- Joins a drone's leg to its skid.
- Datum: where the two axes cross, at right angles.
- Skid: aluminium tube, 20 mm outside, running through. It has no holes, and the joint must not slide or turn on it.
- Leg: aluminium tube, 18 x 1.5 mm, leaning 19° from the vertical. Its end stands 12.4 mm from the skid's axis. A 3.2 mm cross hole, parallel to the skid, lies 21 mm from that end.
- Ground: 14 mm below the skid's axis. A rubber foot begins 93 mm along the skid.
- Load: a landing at 3 g with 37.8 kg puts 278 N upward on each joint: 263 N along the leg and 91 N across it. Since the foot stands further out, the joint is also tipped along the skid.
- Mud, stubble, chemicals, 0 to 45 °C; depots replace bent skids with hand tools.
- 12,000 a year.

The skid has no holes, so the tee has to grip it. A 20 mm bore, 44 mm long, is slit on one side, and two M3 screws draw 3.5 mm cheeks together. The skid slides out lengthwise once these are loose and the rubber foot, which is 28 mm across, is pulled off one end; a badly bent one is sawn through first.

The leg stands in a socket 31.7 mm deep, on a floor above the skid's bore. The 263 N along the leg therefore goes straight from tube to floor, 263 / 78 mm² = 3.4 MPa, and the cross bolt just holds the leg in place. The socket takes the 91 N across and, over its depth, the tipping.

Glass-filled nylon suits mud and chemicals, and is injection moulded at 12,000 a year. Walls are close to 3 mm round both tubes, but where these meet, on either side of the skid just below the socket's floor, the nylon is 6 mm thick. It cools last there and may sink or hold voids, so the first mouldings are to be sawn through at that place. The socket has 0.5° of draft and is still no tighter than the leg at its bottom. The body round the skid is 26 mm across, 1 mm clear of flat ground. Bolt holes are drilled afterwards.

The model, in CadQuery:

```python
"""Skid tee. z up the leg, y along the skid, which a slit clamps."""

import math
import cadquery as cq

ARM_Z = 480
CLEAR = {3: 3.4, 4: 4.5, 5: 5.5}
BOLT_FIT = 3.2  # an M3 bolt that works in shear
PLATE_T = 3
SEAT_H = 46
SLIT_W = 2
PLATE_Z = SEAT_H / 2 + PLATE_T
LEG_LEAN = 19
LEG_D = 18
SKID_D = 20
FOOT_D = 28
LEG_RUN = (ARM_Z - PLATE_Z - FOOT_D / 2) / math.cos(math.radians(LEG_LEAN))
LEG_FROM, LEG_L = 10, 443
LEG_BOLT = 21  # from each end
TEE_L, TEE_H, TEE_R, TEE_LUG, TEE_CHEEK, BOLT_FACE = 44, 44, 12.2, 21, 4.5, 14
TEE_SEAT = LEG_RUN - LEG_FROM - LEG_L
TEE_PINCH = [(16.5, y) for y in (-12, 12)]

lug = (
    cq.Workplane("YZ", origin=(SKID_D / 2 + 1, 0, 0))
    .sketch()
    .rect(TEE_L - 6, 2 * TEE_CHEEK + 0.04)
    .vertices()
    .fillet(1)
    .finalize()
    .extrude(TEE_LUG - SKID_D / 2 - 1, taper=0.5)
)
skid = cq.Workplane("XZ").circle(SKID_D / 2 + 0.02).extrude(TEE_L / 2, both=True)
slit = cq.Workplane("XY").box(TEE_LUG, TEE_L, SLIT_W, centered=(False, True, True))
leg = (
    cq.Workplane(cq.Plane(origin=(0, 0, TEE_H), xDir=(1, 0, 0), normal=(0, 0, -1)))
    .circle(LEG_D / 2 + 0.32)
    .extrude(TEE_H - TEE_SEAT, taper=0.5)
)
leg_bolt = (
    cq.Workplane("XZ", origin=(0, 0, TEE_SEAT + LEG_BOLT))
    .circle(BOLT_FIT / 2)
    .extrude(BOLT_FACE, both=True)
)
pinch_bolts = (
    cq.Workplane("XY")
    .pushPoints(TEE_PINCH)
    .circle(CLEAR[3] / 2)
    .extrude(TEE_CHEEK + 1, both=True)
)

tee = (
    cq.Workplane("XZ")
    .circle(SKID_D / 2 + 3)
    .extrude(TEE_L / 2, both=True)
    .union(cq.Workplane("XY").circle(TEE_R).extrude(TEE_H))
    .union(lug)
    .cut(skid)
    .faces("<Y or >Y")
    .edges(cq.selectors.RadiusNthSelector(0))
    .chamfer(0.6)
    .cut(slit)
    .cut(leg)
    .cut(leg_bolt)
    .cut(pinch_bolts)
)

result = tee
```
